Each drive motor of our small robot hangs below a side rail, and this part holds it there. We need 2,000 a year, and other wheeled kits will use it too.

The motor axis is the datum. The rail's underside is 5 mm above it. Two M3 screws enter the rail's upright wall 10 mm above the axis and 10 mm to each side. They are reached from below through openings 6.2 x 2.25 mm that lie against that wall. A small crush rib at each end of an opening leaves 5.92 mm between them, to grip what is pushed in. The rail's top begins 13.1 mm above the axis and has the same openings. Nothing may stand out more than 5 mm from the wall, as the wheel turns 6 mm from it.

The gearbox face is 12 x 10 mm, with two M1.6 screws 9 mm apart and level with the axis, and a 3.9 mm round collar. The M1.6 screws are 3 mm long.

The motor's peak torque is 0.047 N m. The wheel carries up to 2.4 N, 15.5 mm out from the wall. Indoor use, fitted by pupils.

The rail's openings settle the top: two legs, 6 x 2 mm, rise through them to the M3 screws. Below them is a plate 26 mm wide. Its top edge bears on the rail's underside, close to the wall.

A 0.5 mm recess in the back locates the gearbox face, so the two small screws do not take the torque alone. It leaves 1.5 mm of plate under the screws, and the other 1.5 mm of each screw reaches into the gearbox. A 4.0 mm hole clears the collar.

A rim 1.5 mm wide and 2 mm high stiffens the plate. Together they stand out 4 mm, inside the 5 mm limit.

The wheel's moment is 2.4 × 15.5 = 37 N mm. Beside the screw holes the two legs offer 2 × 2.8 × 2² / 6 = 3.7 mm³, so the stress is 10 MPa, which ABS carries.

Use in several kits pays for a mould, and this shape needs no side cores. Straight walls, up to 4 mm high, would drag on the steel, so the outer sides and the rim's inside lean by 0.5° and the part slips off. Over the full height of 4 mm this takes less than 0.04 mm off a side, and the rim is still 1.45 mm wide at its front. The legs narrow from 6 to 5.97 mm, so the crush ribs, 5.92 mm apart, still grip them.

The part in CadQuery (millimetres):

```python
"""Motor bracket. Face plate about the motor's axis: x along the rail, y up, z outward from the rail's web."""

import cadquery as cq

BEAM = 10
WEB = 2
HOLE = 3.2  # M3 clearance
STRIP_W, STRIP_T = 6, 2  # width of the legs; thickness of legs and plate
SEAT = WEB / 2 + STRIP_T  # from the middle of the rail's web to the plate's outer face
CORNER_R = 1
DRAFT = 0.5  # degrees, on the outer sides and the rim's inside; all widths are those at the back
WHEEL_D = 43
BASE_Z = WHEEL_D / 2  # height of the motor's axis above the floor
RAIL_Z = BASE_Z + BEAM
MOTOR_W = 12
MOTOR_SCREWS, PILOT_D = 9, 3.9
MOTOR_TAB_Y, MOTOR_RECESS, MOTOR_PLATE_LOW = 10, 0.5, 6.5

width, rise, rib = 2 * MOTOR_TAB_Y + STRIP_W, RAIL_Z - BASE_Z, 1.5

# Plate and rim are one block, so that their sides lean without a step; the rim's inside is then cut out.
mid_y = (BEAM / 2 - MOTOR_PLATE_LOW) / 2
block = (
    cq.Workplane("XY")
    .center(0, mid_y)
    .rect(width, MOTOR_PLATE_LOW + BEAM / 2)
    .extrude((BEAM - WEB) / 2, taper=DRAFT)
)

leg_profile = (
    cq.Sketch()
    .push([(MOTOR_TAB_Y, (rise + 4) / 2)])
    .rect(STRIP_W, rise + 4)
    .reset()
    .vertices(">Y")
    .fillet(CORNER_R)
)
leg = cq.Workplane("XY").placeSketch(leg_profile).extrude(STRIP_T, taper=DRAFT)

pocket_profile = (
    cq.Sketch()
    .rect(width - 2 * rib, MOTOR_PLATE_LOW + BEAM / 2 - 2 * rib)
    .vertices()
    .fillet(CORNER_R)
)
pocket = (
    cq.Workplane("XY", origin=(0, mid_y, STRIP_T))
    .placeSketch(pocket_profile)
    .extrude(BEAM / 2 - SEAT, taper=-DRAFT)
)

recess = cq.Workplane("XY").box(
    MOTOR_W + 0.2, BEAM + 0.1, MOTOR_RECESS, centered=(True, True, False)
)

holes = (
    cq.Workplane("XY", origin=(0, 0, -1))
    .circle(PILOT_D / 2 + 0.05)
    .pushPoints([(-MOTOR_SCREWS / 2, 0), (MOTOR_SCREWS / 2, 0)])
    .circle(1.8 / 2)
    .pushPoints([(-MOTOR_TAB_Y, rise), (MOTOR_TAB_Y, rise)])
    .circle(HOLE / 2)
    .extrude(BEAM)
)

result = (
    block.union(leg)
    .union(leg.mirror("YZ"))
    .cut(pocket)
    .cut(recess)
    .cut(holes)
)
```
